The holding brake of a robot joint works on a lining disc that must turn with the motor shaft, yet float along it by a few tenths of a millimetre. This part connects the two.

The disc is 1.5 mm thick and has a square bore of 27.56 mm with 7 mm corner radii. A 0.3 mm chamfer on the bore's edge toward the bearing leads it onto the part. The shaft is 23.96 mm across, with a parallel key 3 x 3 x 6 mm that stands 1.2 mm out of it. Measured from the disc's outer face, the shaft's nut presses on the part at 0 and a ball bearing's inner ring, 25 mm bore, lies at 9 mm. The nut's clamping force has to reach that ring. The brake's fixed magnet surrounds the part with a 32 mm bore.

Torque is 1.25 Nm at most, in both directions. Quantity: 1,000 a year.

A square drive lets the disc slide and needs no spline tool. The hub is 27.5 mm across flats, which gives the disc 0.06 mm of play. Its corners are turned to 30 mm, so they clear the disc's rounded corners and leave 1 mm to the magnet.

Each flat is then 12 mm wide. At 1.25 Nm the loaded half of each flat bears about 78 N on 6 x 1.2 mm, since the disc's chamfer takes 0.3 mm of its thickness. That is 11 MPa on average and about twice as much at the corner, which a moulded lining stands.

The keyway lies under a corner. It reaches 13.4 mm from the axis, so under a flat, at 13.75 mm, only 0.35 mm of wall would be left. Under the corner it is about 1.5 mm, and 1 mm at the end chamfer.

At 9 mm long the hub is also the spacer between nut and bearing. It is turned from free-cutting steel, squared on the mill while still on its stub, parted off, broached and blackened.

The part in build123d (millimetres):

```python
"""Brake hub. Drives the disc, and passes the nut's load to the rear bearing. Its keyway lies under a corner, with a wall of 1 at least."""

from build123d import *

EDGE, LEAD_IN = 0.3, 0.5  # chamfers
COVER_H = 22
REAR_Z = 2  # the whole joint's rear face; names in _Z are heights in the joint, while the hub itself starts at 0
HOUSING_Z = REAR_Z + COVER_H
CARRIER_FLANGE_H = 3
CARRIER_Z = HOUSING_Z - CARRIER_FLANGE_H
BRAKE_SEAT = 10.5
REAR_BEARING_Z = CARRIER_Z + BRAKE_SEAT
BRAKE_H = 5.8
BRAKE_SHEET = 1.5
AIR_GAP = 0.2
DISC_T = 1.5
SPACER_L = DISC_T + BRAKE_SHEET + AIR_GAP
BRAKE_Z = CARRIER_Z + BRAKE_SEAT - BRAKE_H
DISC_Z = BRAKE_Z - SPACER_L
HUB_D, HUB_FLATS, HUB_BORE, HUB_KEY_ANGLE = 30, 27.5, 24, 45
HUB_H = REAR_BEARING_Z - DISC_Z
KEY_W = 3
KEYWAY_H = 1.4


def corners(rows):
    """The (radius, z) points of a closed half section given as rows (diameter, z) or (diameter, z, chamfer)."""
    points = [Vector(row[0] / 2, row[1]) for row in rows]
    result = []
    for k, (row, point) in enumerate(zip(rows, points)):
        neighbours = (points[k - 1], points[(k + 1) % len(points)])
        result += [point + (n - point).normalized() * row[2] for n in neighbours] if len(row) > 2 else [point]
    return [(p.X, p.Y) for p in result]


def section(rows):
    with BuildSketch(Plane.XZ) as sketch:
        with BuildLine():
            Polyline(corners(rows), close=True)
        make_face()
    return sketch.sketch


HUB_ROWS = [(HUB_BORE, 0, EDGE), (HUB_D, 0, EDGE), (HUB_D, HUB_H, LEAD_IN), (HUB_BORE, HUB_H, EDGE)]

with BuildPart() as part:
    revolve(section(HUB_ROWS), Axis.Z)
    Box(HUB_FLATS, HUB_FLATS, 2 * HUB_H, rotation=(0, 0, HUB_KEY_ANGLE), mode=Mode.INTERSECT)
    Box(HUB_BORE / 2 + KEYWAY_H, KEY_W, HUB_H, align=(Align.MIN, Align.CENTER, Align.MIN), mode=Mode.SUBTRACT)

result = part.part
```
